Two sprung jaws latch a brass nose in an outdoor fuse. This part surrounds them just behind the nose and stops them from spreading there.

- With the nose in, the jaws' outer faces are 13 mm apart. Each jaw is 19 mm high at this point.
- A notch 13.5 mm long in the jaws' edges is the place for it.
- In front the jaws flare to a 40 mm mouth, and some 45 mm behind the notch they end in wide bolted flanges. The part goes on after the jaws are mounted.
- An 8 mm post runs between the jaws. It reaches 1 mm below their lower edges.
- Free height is 6 mm above the jaws. Below, a lip of each jaw reaches 5 mm forward from the notch's rear end and leaves 3.5 mm; in front of the lips it is open.
- When the nose is pulled out with 150 N, its 20° slopes wedge each jaw outward with up to about 210 N, some 15 mm in front of the notch.
- It stays outdoors from -40 to +45 °C, unserviced. We buy 20,000 a year.

A closed ring can't pass the 40 mm mouth or the flanges, so the band starts as a stamped U. It drops over the jaws from above, and its two tabs are then folded underneath. At full width they couldn't be: the jaws' lips stand in the way of their rear 5 mm. So each tab, with its bend, is cut back by 5.5 mm at the rear, which leaves it 7.5 mm wide.

That fold is made at assembly, where a zinc coat would crack. 304 stainless folds cold and needs no coat.

Inside, the band is 13 mm wide, the same as the jaws with the nose in place. They are propped there, so it is mainly their front ends that give as the nose leaves.

The inside height is 22.2 mm. With 1.6 mm corner radii this leaves a straight side of 19 mm, the full height of a jaw. The tabs lie 1.6 mm below the jaws and so clear the post by 0.6 mm.

The band is 13 mm long in the 13.5 mm notch. Its strip is 3 mm thick. The tabs don't meet, so the roof alone ties the sides together. The 210 N act in front of the band, so it takes about 210 × (1 + 1.5 × 15 / 58) = 290 N from each jaw. At the jaw's mid-height this would bend the roof of a 1.52 mm strip with 290 × 11.9 / 5 = 690 N/mm², where 304 yields at about 210: the sides would stay bent open.

At 3 mm the stress is 290 × 12.6 / 19.5 = 187 N/mm². Annealed 304 can be bent to an inside radius of half its thickness, so the 1.6 mm corners suit it. The roof reaches 4.6 mm above the jaws, and the tabs 4.6 mm below, in front of the lips. How far the sides spread under a 150 N pull must be tested.

CAD program (CadQuery, mm):

```python
"""Keeper band."""

import cadquery as cq

SHEET, SHEET_R = 3, 1.6
LEAF = 0.76
JAW_NECK_H = 19
JAW_Y = 5
BAND_W = 13
TAB_CUT = 5.5

# Props the jaws close behind the nose, so that their waist latches it
y, z = JAW_Y + 2 * LEAF + SHEET, JAW_NECK_H / 2 + SHEET_R + SHEET
tab = y - 1.6

inside = (
    cq.Workplane("YZ")
    .rect(2 * (y - SHEET), 2 * (z - SHEET))
    .extrude(BAND_W)
    .edges("|X")
    .fillet(SHEET_R)
)
# Gap between the two tabs
gap = (
    cq.Workplane("YZ")
    .center(0, -z)
    .rect(2 * (y - tab), 2 * SHEET_R + 2 * SHEET)
    .extrude(BAND_W)
)

# The tabs and their bends are cut back at the rear, to fold past the jaws' lips
lip_room = (
    cq.Workplane("YZ")
    .center(0, -z)
    .rect(2 * y + 2, 2 * SHEET_R + 2 * SHEET)
    .extrude(TAB_CUT)
)

result = (
    cq.Workplane("YZ")
    .rect(2 * y, 2 * z)
    .extrude(BAND_W)
    .edges("|X")
    .fillet(SHEET_R + SHEET)
    .cut(inside)
    .cut(gap)
    .cut(lip_room)
)
```
